Design the stem that carries a ring electrode inside a vacuum gauge. Users pull it off with pliers when it is fouled and push on a new one, so it must hold without tools and always at the same angle.

Depths run from the ceramic disc on which the stem's end rests, into the chamber. A fixed pin projects 9 mm: 3.06 mm thick for the first 2 mm, then 2.97 mm, and from 5.5 on a flat tang 0.75 mm thick. The tang lies in the plane of the ring.

The ring's outer face is at 23.2. It is 0.8 mm thick, with a 1.5 mm seam facing the stem, and is welded on. A 0.5 mm sheet with a 4.1 mm hole is welded on too, with its far face at 15.7.

Earthed metal with an 11 mm bore surrounds the first 9.5 mm. The voltage is 2.8 kV in high vacuum, with baking at 200 °C. Make 3,000 a year.

Grip and angle both come from one slit, so there is no screw or trapped thread in the vacuum. The stem is turned from 304L, which welds to ring and sheet.

A 3 mm bore with a 3.3 mm mouth takes the pin. On the pin's first 2 mm the interference is 0.06 mm, and the two jaws spring apart to grip it. The slit is 0.8 mm wide and 14.5 mm long, for flexibility. The force is to be measured.

The bore is only 6.5 mm deep. The last 2.5 mm of the tang therefore lies in the slit alone, with 0.05 mm of play, and sets the angle.

The outside is 4 mm at the jaws, 3.5 mm from earthed metal. It steps to 4.5 mm at a depth of 15.7, which seats the sheet just beyond the slit's end. A tip 1.5 mm thick and 1 mm long enters the ring's seam for welding.

The model, in OpenSCAD:

```openscad
// Anode stem. z = 0 is at the ring's outer face, 23.2 deep; z rises toward the ceramic disc.

$fn = 96;

TUBE_AT = 22;
TUBE_L = 36;
CAP_H = 22;
SLEEVE_L = 8;
INSULATOR_FOOT = 3;
GRIP_D = 3;
GRIP_MOUTH = 3.3;
SLIT = 0.8;
SLIT_L = 14.5;
DISC_T = 1.5;
STEM_D = 4.5;
STEM_JAWS = 4;
STEM_STEP = 7.5;
STEM_TIP = 1.5;
STEM_TIP_L = 1;
STEM_HOLE = 6.5;
RING_BORE = 20;
RING_T = 0.8;
RING_AT = 33.5;
CAP_AT = TUBE_AT + TUBE_L;
CAP_TOP = CAP_AT + CAP_H;
INSULATOR_AT = CAP_TOP - SLEEVE_L - INSULATOR_FOOT;
STEM_AT = RING_AT + RING_BORE / 2 + RING_T;
STEM_L = INSULATOR_AT - DISC_T - STEM_AT;
eps = 0.01;

// blind hole down from z = 0, with a 90 degree countersink
module grip_hole() {
    rotate_extrude()
        polygon([
            [0, -STEM_HOLE],
            [GRIP_D / 2, -STEM_HOLE],
            [GRIP_D / 2, -(GRIP_MOUTH - GRIP_D) / 2],
            [GRIP_MOUTH / 2 + eps, eps],
            [0, eps]
        ]);
}

module stem() {
    difference() {
        union() {
            translate([0, 0, -STEM_TIP_L])
                cylinder(d = STEM_TIP, h = STEM_TIP_L + eps);
            cylinder(d = STEM_D, h = STEM_STEP);
            cylinder(d = STEM_JAWS, h = STEM_L);
        }
        translate([0, 0, STEM_L]) {  // two jaws that spring onto the feedthrough pin
            grip_hole();
            translate([-STEM_D / 2, -SLIT / 2, -SLIT_L])
                cube([STEM_D, SLIT, SLIT_L + eps]);
        }
    }
}

stem();
```
